When a telescopic prop is lifted by its head, the lower half must not slide off. This part sits in the upper tube's foot and stops it.

Datum: the foot of the upper tube, on its axis.
- Upper tube: 48.3 mm outside, 40.3 mm bore, with two opposed 4.5 mm holes 120 mm above the foot.
- Lower tube round it: 54.5 mm bore, which may be slightly oval.
- At the lower tube's top, a ring with a 50.8 mm bore and 1.6 mm of end face. The stop must catch under this face on both sides.
- The lower half weighs about 9 kg.
- In normal use the stop slides up and down the lower tube without hindering the hand.
- It goes in from the foot after painting, without tools beyond pliers, and comes out the same way. Nothing may hang below the foot.
- Damp and grit; 50,000 a year.

A fixed peg can't be fitted from inside and can't follow an oval bore, so I bend a hairpin from 4 mm hard spring wire, with a zinc flake coat. Its two tips point outwards through the holes and reach the lower tube's bore, 54.5 mm over both. They stand 3.1 mm out of the upper tube and cover the whole 1.6 mm face above. The lower half's 85 N is shared by two wires in shear, a few MPa.

To go in, each tip must be squeezed about 9 mm from its free place, 7 mm of it past the fitted one, to clear the tube's bore. As fitted, the legs run 22 mm apart, centre to centre, so 4 mm is still left between them when squeezed. They are 90 mm long to keep the bending down; I estimate about 900 MPa in the wire, to be checked on samples.

The legs are bent slightly open, so the tips press lightly on the bore, with some 9 N. The bow ends 9 mm above the foot, where pliers reach it.

The model, in CadQuery:

```python
"""Stop spring, drawn as fitted; free, its legs stand open, to about 58 mm over the tips.

The tips lie along X, and the bow hangs below them. The origin is midway between the tips,
on the upper tube's axis and 120 mm above its foot.
"""

import cadquery as cq

OUTER_D = 60.3
OUTER_WALL = 2.9
OUTER_BORE = OUTER_D - 2 * OUTER_WALL
SPRING_WIRE = 4
SPRING_BOW_R = 11
SPRING_LEG = 90
SPRING_KNEE_R = 8

path = (
    cq.Workplane("XZ")
    .moveTo(OUTER_BORE / 2, 0)
    .lineTo(SPRING_BOW_R + SPRING_KNEE_R, 0)
    .tangentArcPoint((SPRING_BOW_R, -SPRING_KNEE_R), relative=False)
    .lineTo(SPRING_BOW_R, -SPRING_KNEE_R - SPRING_LEG)
    .tangentArcPoint((0, -SPRING_KNEE_R - SPRING_LEG - SPRING_BOW_R), relative=False)
)

spring = (
    cq.Workplane("YZ")
    .workplane(offset=OUTER_BORE / 2)
    .circle(SPRING_WIRE / 2)
    .sweep(path)
    .mirror("YZ", union=True)
)

result = spring
```
